- The rear switch panel of a battery-powered ball launcher: the user switches on and charges here, and the fitter reaches the wiring behind it.
- Datum: panel centre, seen from outside; x right, y up, mm.
- It goes in through a 130 × 86 opening in the plastic body, corner radius 6, and rests on two upright frame posts, each 40 wide, with M4 threads at x ±56, y ±34. Its outer face then lies about 3 mm behind the inside of the body's wall.
- It carries a snap-in rocker switch (cut-out 28.5 × 22, face 31 × 25, for sheet of 0.8 to 3), a fuse holder and a charging socket (both M12, nuts 18 across flats), and an 8 mm lamp.
- Loads are finger pressure and the pull of a charging plug. It sees dust and drips.
- 3,000 a year.

This is a flat plate, so I keep it flat: 1.52 mm mild steel, laser-cut and powder-coated. That thickness lies inside the switch's snap range, and the M12 nuts can be tightened on it without crushing it.

At 128 × 84 with 5 mm corners it passes the body opening with 1 mm to spare on every edge. Four 4.5 mm holes match the post threads, so four screws give access to the wiring. The posts stand behind the sides of the opening and leave 72 × 86 clear between them: a slim hand goes in upright, a broad one only as far as the knuckles.

Switch and fuse holder share the upper row, at (−15, 16) and (19, 16). Lamp and charging socket lie below them, at (−15, −18) and (19, −18). The two M12 parts are 34 mm apart, while their nuts measure about 21 mm across corners, so a spanner has room. Their holes are 12.5 and 12.4 mm, and the lamp's is 8.4 mm.

The part in CadQuery (millimetres):

```python
"""Panel. Carries main switch, charging socket with its fuse, and lamp."""

import cadquery as cq

THIN = 1.52
CLEAR = {3: 3.4, 4: 4.5, 5: 5.5, 6: 6.6, 8: 9}
POST_X = 56
PANEL = (128, 84)
PANEL_SCREWS = (2 * POST_X, 68)
PANEL_PARTS = {"switch": (-15, 16), "fuse": (19, 16), "socket": (19, -18), "lamp": (-15, -18)}
SWITCH_CUT, FUSE_HOLE, SOCKET_HOLE, LAMP_HOLE = (28.5, 22), 12.5, 12.4, 8.4


def corners(wide, high):
    return [(a * wide / 2, b * high / 2) for a in (-1, 1) for b in (-1, 1)]


def holes(places, d):
    """Round holes through the panel."""
    return cq.Workplane("XY").pushPoints(places).circle(d / 2).extrude(THIN)


panel = (
    cq.Workplane("XY")
    .rect(*PANEL)
    .extrude(THIN)
    .edges("|Z")
    .fillet(5)
    .cut(holes(corners(*PANEL_SCREWS), CLEAR[4]))
    .cut(cq.Workplane("XY").center(*PANEL_PARTS["switch"]).rect(*SWITCH_CUT).extrude(THIN))
)
for part, d in (("fuse", FUSE_HOLE), ("socket", SOCKET_HOLE), ("lamp", LAMP_HOLE)):
    panel = panel.cut(holes([PANEL_PARTS[part]], d))

result = panel
```
